We need 800 small buckles a year for the straps that hold a drone's battery.

The webbing is 20 mm wide and 1.5 mm thick. One end is sewn in a closed eye round one side of the buckle. The other end, with 1 mm of hook tape on it, passes through the opening and folds back over the opposite side. Each strap leg pulls with 22.5 N at most. Gloved crews thread it outdoors in the wet, and it must not fray the webbing.

A plain rectangular loop does this without a moving part. I bend it from 2.5 mm half-hard stainless wire, which is round and smooth against the webbing and doesn't rust.

On the wire's centre line it measures 25 × 15 mm, so the opening is 22.5 × 12.5 mm. That passes 20 mm webbing with its hook tape, 2.5 mm thick together, with room for gloves. The corners have a 3.75 mm centre-line radius.

The ends meet with a 0.5 mm gap in the middle of one long side. That side lies in the sewn eye, which covers the ends, so no weld is needed. Each half is then a short cantilever: 11.25 N acting about 7.5 mm from the corner gives 84 N mm, or 55 MPa in the wire. That is far below yield.

The rims of both ends press on the inside of the eye. Cut square, with no radius at all, they would be sharp and could fray the webbing. So the rim of each end is rounded to a 0.5 mm radius and left free of burrs, before the wire is bent.

The model, in CadQuery:

```python
"""Buckle. The butt ends lie in the strap's eye, on the y axis."""

import cadquery as cq

BUCKLE_WIRE, BUCKLE_L, BUCKLE_W, BUCKLE_R, BUCKLE_GAP = 2.5, 25, 15, 3.75, 0.5  # half-hard drawn wire; sizes on its centre line
BUCKLE_END_R = 0.5  # the ends' rims press on the webbing; rounded and deburred before the wire is bent

half = BUCKLE_L / 2
wire = (
    cq.Workplane("XY")
    .moveTo(0, BUCKLE_GAP / 2)
    .lineTo(0, half - BUCKLE_R)
    .tangentArcPoint((BUCKLE_R, BUCKLE_R))
    .lineTo(BUCKLE_W - BUCKLE_R, half)
    .tangentArcPoint((BUCKLE_R, -BUCKLE_R))
    .lineTo(BUCKLE_W, -half + BUCKLE_R)
    .tangentArcPoint((-BUCKLE_R, -BUCKLE_R))
    .lineTo(BUCKLE_R, -half)
    .tangentArcPoint((-BUCKLE_R, BUCKLE_R))
    .lineTo(0, -BUCKLE_GAP / 2)
    .wire()
)
buckle = (
    cq.Workplane("XZ", origin=(0, BUCKLE_GAP / 2, 0))
    .circle(BUCKLE_WIRE / 2)
    .sweep(wire)
    .faces("%PLANE")
    .edges()
    .fillet(BUCKLE_END_R)
)

result = buckle
```
